This body links a robot's roll and bend joints. All positions run from the wrist centre, where the two axes cross.

- 340 mm behind: the roll reducer's output, pilot 150 mm, sixteen M8 threads on a 132 mm circle; 3.4 kN m peak.
- 46 mm to one side: the bend reducer's output, pilot 132 mm, up to twelve M8 threads on a 112 mm circle and four 10 mm pin holes on the same circle; 3.0 kN m peak.
- 101 mm to the other side: a cover, 220 mm across, with a 184 mm spigot 10 mm long and eight M6 screws on a 200 mm circle.

A 30 mm hollow shaft lies on the roll axis in two 30 × 47 × 9 mm bearings, 63 to 72 and 331 to 340 mm behind the centre. It drives mitre gears 89 mm across, fitted from the cover's side. Inside it a 17 mm shaft drives the bend reducer through mitre gears 59 mm across; the one on the reducer's input comes in from the reducer's side. The hand swings 125° each way about the bend axis, and at the ends its rim passes 46 mm from the roll axis, 143 mm behind the centre. The arm works in welding spatter and carries this body at its far end; 300 a year.

Weight here loads every joint behind it, so I cast the body in A356 and heat-treat it to T6. A sand core package forms the hollow neck and the gear cup together.

The neck has 10 mm walls and narrows to about 84 × 102 mm before it meets the cup. The 84 mm lie in the plane of the hand's swing and leave its rim 4 mm. The cup is cored to 178 mm, which lets the mitres in from the side. Its floor is 12 mm thick, with an 84 mm opening for the bend reducer's gear. One 46.98 mm bore from the rear holds both shaft bearings, so they are in line.

Each reducer pilot gets a seat 2 mm deep. On the roll side sixteen screws hold 4.8 kN m by friction, enough alone. On the bend side I use eight, which hold 8 × 30 kN × 0.15 × 56 mm = 2.0 kN m. That is short of 3.0, so four reamed holes take 10 mm spring pins that share the peak. All 24 screws are M8 of class 12.9 on hardened washers 15 mm across; bare heads would sink into the alloy and lose the 30 kN.

The part in build123d (millimetres):

```python
"""Wrist body."""

import math
from bisect import bisect
from functools import cache
from itertools import accumulate
from typing import NamedTuple
from build123d import *

FORE_LENGTH = 1220
STOCK = 3  # left on a casting where it is machined
DRAFT = 1.5
LEAD = 1  # lead-in chamfer of seats and pilots
CARRIER_SINK, CARRIER_LEAD = 2, 0.4  # depth of a reducer carrier's seat, and the short chamfer on both, which leaves the pilot its land
PILOT_PLAY = 0.12  # of a large pilot in a milled seat
SNUG = 0.02
PITCH = {3: 0.5, 4: 0.7, 5: 0.8, 6: 1, 8: 1.25, 10: 1.5, 12: 1.75, 16: 2, 20: 2.5, 24: 3}
CLEAR = {3: 3.4, 4: 4.5, 5: 5.5, 6: 6.6, 8: 9, 10: 11, 12: 13.5, 16: 17.5, 24: 25}
SINK = {4: 8, 5: 10, 6: 11, 8: 15, 10: 18, 12: 20, 16: 26}
DRILL_POINT = 140
WAYS = {"+X": ((1, 0, 0), (0, 1, 0)), "-X": ((-1, 0, 0), (0, 1, 0)), "+Y": ((0, 1, 0), (1, 0, 0)), "-Y": ((0, -1, 0), (1, 0, 0)), "+Z": ((0, 0, 1), (1, 0, 0)), "-Z": ((0, 0, -1), (1, 0, 0))}


def facing(way, x=0, y=0, z=0):
    """The plane through a point whose normal points that way."""
    return Plane(origin=(x, y, z), z_dir=WAYS[way][0], x_dir=WAYS[way][1])


def polar(r, angle):
    return r * math.cos(math.radians(angle)), r * math.sin(math.radians(angle))


def ring(r, count, start=0):
    return [polar(r, start + 360 * k / count) for k in range(count)]


def rod(on, d, z0, z1, d1=None):
    """A cylinder or cone on a plane's normal."""
    if d1 is None:
        return Solid.make_cylinder(d / 2, z1 - z0, on.offset(z0))
    return Solid.make_cone(d / 2, d1 / 2, z1 - z0, on.offset(z0))


def spun(profile, on=Plane.XY):
    """The solid of an outline of (radius, height) points about a plane's normal."""
    outline = Wire.make_polygon([on.from_local_coords((r, 0, z)) for r, z in profile])
    return Solid.revolve(Face(outline), 360, Axis(on.origin, on.z_dir))


def tube(d, bore, z0, z1, on=Plane.XY):
    return spun([(bore / 2, z0), (d / 2, z0), (d / 2, z1), (bore / 2, z1)], on)


def block(x0, x1, y0, y1, z0, z1):
    return Solid.make_box(x1 - x0, y1 - y0, z1 - z0, Plane(origin=(x0, y0, z0)))


def outline(points):
    """A face from corners (u, v) or (u, v, radius)."""
    face = Face(Wire.make_polygon([p[:2] for p in points]))
    for u, v, radius in (p for p in points if len(p) == 3):
        face = face.fillet_2d(radius, [min(face.vertices(), key=lambda c: math.hypot(c.X - u, c.Y - v))])
    return face if face.normal_at().Z > 0 else -face


def prism(points, on, z0, z1):
    return Solid.extrude(on.offset(z0) * outline(points), on.z_dir * (z1 - z0))


def rounded(a, b, r, u=0, v=0):
    """The corners of a rectangle about (u, v)."""
    return [(u + i * a / 2, v + j * b / 2, r) for i, j in ((-1, -1), (1, -1), (1, 1), (-1, 1))]


class Seat(NamedTuple):
    """A milled round face, pocket or bore. Its floor lies in the plane, and metal stands up to depth above it.
    cored: the opening that is there before; spigot: a pilot left standing; lead: the height of a chamfered mouth; edge: its chamfer."""

    on: Plane
    d: float
    depth: float
    cored: float = 0
    spigot: float = 0
    lead: float = 0
    fit: bool = False
    edge: float = LEAD

    def tools(self):
        r, inner, e = self.d / 2, self.spigot / 2, self.edge
        if self.lead and self.spigot:
            return [spun([(inner, 0), (r, 0), (r, self.depth), (inner - e, self.depth), (inner - e, self.lead), (inner, self.lead - e)], self.on)]
        mouth = [(r, self.lead - e), (r + e, self.lead)] if self.lead else [(r, self.depth)]
        return [spun([(inner, 0), (r, 0), *mouth, (inner, mouth[-1][1])], self.on)]


class Holes(NamedTuple):
    """Drilled holes that start in the plane. thread: tapped so deep; sink: (across, deep) of a counterbore; above: metal over the plane."""

    on: Plane
    points: list
    d: float
    depth: float
    thread: float = 0
    sink: tuple = ()
    ream: bool = False
    above: float = 0
    point: float = DRILL_POINT
    fine: float = 0  # the pitch, if it isn't the coarse one

    @property
    def pitch(self):
        return self.fine or PITCH[self.d]

    @property
    def drill(self):
        return self.d - self.pitch if self.thread else self.d - 0.2 * self.ream

    def tools(self):
        r, core = self.d / 2, self.drill / 2
        full = self.thread or self.depth - self.ream
        mouth = [(self.sink[0] / 2, self.above), (self.sink[0] / 2, -self.sink[1]), (r, -self.sink[1])] if self.sink else [(r, self.above)]
        foot = [(core, -full), (core, -self.depth)] if core < r else []
        tip = self.depth + core / math.tan(math.radians(self.point / 2))
        one = spun([(0, self.above), *mouth, (r, -full), *foot, (0, -tip)])
        return [one.moved(at) for at in self.places(0)]

    def places(self, lift=None):
        """Where a screw's head bears in each hole."""
        lift = (-self.sink[1] if self.sink else 0) if lift is None else lift
        return [self.on.location * Pos(u, v, lift) for u, v in self.points]

    def threads(self):
        return [{"male": False, "d": self.d, "pitch": self.pitch, "from": list(at.position), "to": list((at * Pos(0, 0, -self.thread)).position)} for at in self.places(0)]


def tapped(on, points, size, deep):
    return Holes(on, points, size, deep + 3 * PITCH[size], thread=deep)


def seat_for(radius):
    """The milled seat that takes a reducer's pilot."""
    return 2 * radius + PILOT_PLAY


def carrier_seat(on, g, cored):
    return Seat(on, seat_for(g.carrier), CARRIER_SINK, cored=cored, lead=CARRIER_SINK, fit=True, edge=CARRIER_LEAD)


def faced_rim(on, g, d):
    """The milled face round a carrier's seat, which sets the pilot's depth and the gap to the reducer's case."""
    return Seat(on.offset(CARRIER_SINK), d, STOCK, cored=2 * g.carrier - 12)


def rim_stock(rim, d):
    """The ring that is cast on for that face."""
    return tube(d, rim.cored + 4, -1, STOCK, rim.on)


def reamed(on, points, d, deep):
    return Holes(on, points, d, deep + 1, ream=True)


def passing(on, points, size, deep, sunk=0, above=0):
    return Holes(on, points, CLEAR[size], deep + 1, sink=(SINK[size], sunk) if sunk or above else (), above=above)


def flipped(points):
    """The same places, seen from the opposite side."""
    return [(u, -v) for u, v in points]


def machine(features):
    """Cuts seats and holes out of the part being built."""
    for feature in features:
        add(feature.tools(), mode=Mode.SUBTRACT)


def section(x, y0, y1, z0, z1, n, mid, slope):
    """The outline across X at x: y0 to y1 wide at height mid, z0 to z1 high. n: 2 an ellipse, 6 nearly square. Both halves lean in from mid by slope."""
    y, half, edges = (y0 + y1) / 2, (y1 - y0) / 2, []
    for high, power in zip((z1 - mid, z0 - mid), n):
        lean = min(slope * abs(high), 0.6 * half)
        turns = [k * math.pi / 400 for k in range(401)]
        rise = [abs(math.sin(t)) ** (2 / power) if 0 < k < 400 else 0 for k, t in enumerate(turns)]
        fine = [Vector(x, y + (half - lean * r) * math.copysign(abs(math.cos(t)) ** (2 / power), math.cos(t)), mid + high * r) for t, r in zip(turns, rise)]
        run = [0, *accumulate((b - a).length for a, b in zip(fine, fine[1:]))]
        spots = [(bisect(run, s := run[-1] * k / 16) - 1, s) for k in range(1, 16)]
        points = [fine[0], *(fine[i] + (fine[i + 1] - fine[i]) * ((s - run[i]) / (run[i + 1] - run[i])) for i, s in spots), fine[-1]]
        ways = [Vector(0, -lean, way * high).normalized() * (run[-1] / 16) for way in (1, -1)]
        edges.append(Edge.make_spline(points, ways, parameters=list(range(17)), scale=False))
    return Wire(edges)


def barrel(row, depth):
    """Rows that close an end over depth, round about the parting's normal."""
    x, y0, y1, z0, z1, n, mid = row
    y, out = (y0 + y1) / 2, []
    for f in (0.12, 0.2, 0.3, 0.4, 0.5, 0.6, 0.7, 0.8, 0.87, 0.93, 0.97, 0.99, 1):
        tall = 1 - (1 - f) ** 4 * 1.3
        out.append((x + depth * (1 - math.sqrt(1 - f * f)), y + (y0 - y) * f, y + (y1 - y) * f, mid + (z0 - mid) * tall, mid + (z1 - mid) * tall, n, mid))
    return out


def even(rows):
    """Rows at even steps, on curves that pass through the given ones and never overshoot them."""
    flat = [(*r[:5], *(r[5] if isinstance(r[5], tuple) else (r[5], r[5])), r[6]) for r in rows]
    steps = [math.hypot(b[0] - a[0], max(abs(v - u) for u, v in zip(a[1:5], b[1:5]))) for a, b in zip(flat, flat[1:])]
    rates = [[(v - u) / h for u, v in zip(a, b)] for a, b, h in zip(flat, flat[1:], steps)]
    slopes = [rates[0], *([2 * p * q / (p + q) if p * q > 0 else 0 for p, q in zip(a, b)] for a, b in zip(rates, rates[1:])), rates[-1]]
    out, count = [], min(max(round(sum(steps) / 30), 14), 48)
    for i in range(count):
        s, k = i * sum(steps) / (count - 1), 0
        while k < len(steps) - 1 and s > steps[k]:
            s, k = s - steps[k], k + 1
        t, h = s / steps[k], steps[k]
        r = [(1 + 2 * t) * (1 - t) ** 2 * a + t * (1 - t) ** 2 * h * p + t * t * (3 - 2 * t) * b + t * t * (t - 1) * h * q for a, b, p, q in zip(flat[k], flat[k + 1], slopes[k], slopes[k + 1])]
        out.append((*r[:5], (r[5], r[6]), r[7]))
    return out


def skin(rows, mid, wall=0, ends=(0, 0), at=Plane.XY):
    """A smooth solid along X through rows (x, y0, y1, z0, z1, n), drafted from the parting at mid. ends: radii of round ends. With wall: the room inside."""
    rows = [(r[0], r[1] + wall, r[2] - wall, r[3] + wall, r[4] - wall, r[5], mid) for r in rows]
    if ends[0]:
        rows = barrel((rows[0][0] + wall, *rows[0][1:]), ends[0] - wall) + rows[1:]
    if ends[1]:
        rows = rows[:-1] + barrel((rows[-1][0] - wall, *rows[-1][1:]), wall - ends[1])[::-1]
    rows = even(rows)
    near = [(rows[max(k - 1, 0)], rows[min(k + 1, len(rows) - 1)]) for k in range(len(rows))]
    steep = [min(math.hypot(1, max(abs(b[1] - a[1]), abs(b[2] - a[2])) / (b[0] - a[0])), 4) for a, b in near]
    return Solid.make_loft([at * section(*r, math.tan(math.radians(DRAFT)) * s) for r, s in zip(rows, steep)])


class Reducer(NamedTuple):
    """The carrier's face is z = 0; the case's flange bears on its link at z = flange[1]."""

    carrier: float  # radii
    race: float
    neck: float
    rim: float
    spigot: float
    bore: float
    plate: float  # thickness of the carrier's front plate
    flange: tuple
    length: float
    head: float  # where the heads of the case screws bear
    case_screw: int
    case_points: list
    carrier_screw: int
    carrier_points: list
    sun: float
    eye: float  # the opening in the case's back
    dowel: tuple = (0, 0)  # diameter, and depth in the carrier
    dowel_points: list = []

    @property
    def layers(self):
        """The thickness of a disc, and where the carrier's rear plate begins and ends."""
        end = self.length - 2 - self.gear
        disc = round((end - self.plate) * 0.3)
        return disc, self.plate + 2 * disc + 1.5, end

    @property
    def gear(self):
        return max(5, round(self.length / 12))

    @property
    def orbit(self):
        return round((self.carrier + self.bore) / 2)

    @property
    def crank(self):
        return round((self.carrier - self.bore) * 0.16)

    @property
    def carrier_holes(self):
        return tapped(facing("-Z"), flipped(self.carrier_points), self.carrier_screw, self.plate - 1)._replace(depth=self.plate - 0.9)


def spaced(r, angles):
    return [polar(r, a) for a in angles]


ROOT_ANGLES = [0, 20, 40, 75, 90, 105, 140, 160, 180, 255, 270, 285]  # where the roll reducer's case has its screws; none of them enters this part
A4_REDUCER = Reducer(75, 81, 86, 103, 84, 22, 15, (40, 65), 69, 50, 8, spaced(94, ROOT_ANGLES), 8, ring(66, 16, 11.25), 20, 21)
HAND_REDUCER = Reducer(66, 72, 91, 91, 74, 17, 15, (4, 49), 52, 25, 6, spaced(83, range(30, 331, 20)), 8, ring(56, 12, 15), 13, 10, (10, 9), spaced(56, (-90, -30, 30, 90)))
BEARINGS = {"6003": (17, 35, 10), "6201": (12, 32, 10), "6903": (17, 30, 7), "6906": (30, 47, 9)}
HOUSING = {name: outside - SNUG for name, (_, outside, _) in BEARINGS.items()}  # N6 bores, warmed for fitting; all bearings are sealed, with C3 play
A4_FACE = 880
NECK_START, NECK_FLANGE, NECK_R = A4_FACE - FORE_LENGTH, 22, 80
DOME_R = 110
DOME_SEAM = 101
DOME_BORE = 184
A5_FACE, WRIST_FLOOR, TUBE_BEARING_X = -46, -34, -63
NECK_ROWS = [(NECK_START + 16, -57, 57, -57, 57, 2), (-285, -53, 53, -53, 55, 2.2), (-220, -47, 47, -49, 54, 2.8), (-150, -42, 42, -46, 56, 3.2), (-70, -44, 44, -44, 70, 3.5)]
ALONG_NECK = Plane(origin=(0, 0, 0), x_dir=(1, 0, 0), z_dir=(0, 1, 0))
BEND_AXIS, WRIST_AXIS = facing("+Y"), facing("+X")
DOME_SCREW_ANGLES = [-63, -51, -39, 39, 117, 129, 141, 219]
DOME_SCREWS = spaced(100, DOME_SCREW_ANGLES)
DIMPLES = [a + turn for a in range(62, 113, 10) for turn in (0, 180)]  # the row of small pockets under the seam
A5_CARRIER_POINTS = [(u, v) for u, v in HAND_REDUCER.carrier_points if u > -30]
NECK_END, A5_LAND = facing("-X", NECK_START), facing("-Y", y=A5_FACE)
A4_RIM, A5_RIM = faced_rim(NECK_END, A4_REDUCER, 2 * NECK_R + 6), faced_rim(A5_LAND, HAND_REDUCER, 2 * HAND_REDUCER.rim + 8)


@cache
def wrist_casting():
    boss = prism(rounded(64, 70, 14, -3, 0), WRIST_AXIS, -100, TUBE_BEARING_X + 3)
    neck = skin(NECK_ROWS, 0, at=ALONG_NECK)
    neck_room = skin(NECK_ROWS, 0, 10, at=ALONG_NECK) & block(NECK_START + 20, -112, -99, 99, -99, 99)
    with BuildPart() as part:
        add(spun([(0, A5_FACE - 2), (DOME_R - 12, A5_FACE - 2), (DOME_R - 4, A5_FACE + 6), (DOME_R - 4, DOME_SEAM - 30), (DOME_R, DOME_SEAM - 24), (DOME_R, DOME_SEAM + STOCK), (0, DOME_SEAM + STOCK)], BEND_AXIS))
        add([neck, spun([(0, NECK_START - 2), (NECK_R, NECK_START - 2), (NECK_R, NECK_START + NECK_FLANGE - 4), (NECK_R - 4, NECK_START + NECK_FLANGE), (0, NECK_START + NECK_FLANGE)], WRIST_AXIS)])
        add([rim_stock(A4_RIM, 2 * NECK_R), rim_stock(A5_RIM, 2 * HAND_REDUCER.rim + 2)])
        add([rod(BEND_AXIS, DOME_BORE - 6, WRIST_FLOOR, DOME_SEAM + 10).cut(boss), neck_room], mode=Mode.SUBTRACT)
        add([rod(BEND_AXIS, 84, A5_FACE - 10, 0), block(-52, 0, A5_FACE - 10, WRIST_FLOOR + 1, -31, 31), rod(WRIST_AXIS, 43.4, NECK_START - 10, -50)], mode=Mode.SUBTRACT)
    return part.part


WRIST_RIM = BEND_AXIS.offset(DOME_SEAM)
WRIST_SEATS = [
    Seat(WRIST_RIM, 2 * DOME_R + 6, STOCK, cored=DOME_BORE - 6),
    Seat(WRIST_RIM.offset(-11), DOME_BORE, 11, cored=DOME_BORE - 6, lead=11, fit=True),
    A5_RIM,
    carrier_seat(A5_LAND, HAND_REDUCER, 84),
    A4_RIM,
    carrier_seat(NECK_END, A4_REDUCER, 43.4),
    Seat(facing("-X", TUBE_BEARING_X), HOUSING["6906"], TUBE_BEARING_X - NECK_START, cored=43.4, fit=True),
]
A4_CARRIER_HOLES = passing(NECK_END, A4_REDUCER.carrier_points, 8, NECK_FLANGE)
A5_CARRIER_HOLES = passing(A5_LAND, A5_CARRIER_POINTS, 8, WRIST_FLOOR - A5_FACE)
WRIST_HOLES = [tapped(WRIST_RIM, DOME_SCREWS, 6, 15), reamed(A5_LAND, HAND_REDUCER.dowel_points, HAND_REDUCER.dowel[0], 7.2)._replace(point=118), *[Holes(Plane(origin=BEND_AXIS.from_local_coords((*polar(DOME_R, a), DOME_SEAM - 8)), z_dir=BEND_AXIS.from_local_coords((*polar(1, a), 0))), [(0, 0)], 7, 3, point=118) for a in DIMPLES]]

with BuildPart() as part:
    add(wrist_casting())
    machine([*WRIST_SEATS, A4_CARRIER_HOLES, A5_CARRIER_HOLES, *WRIST_HOLES])

result = part.part
```
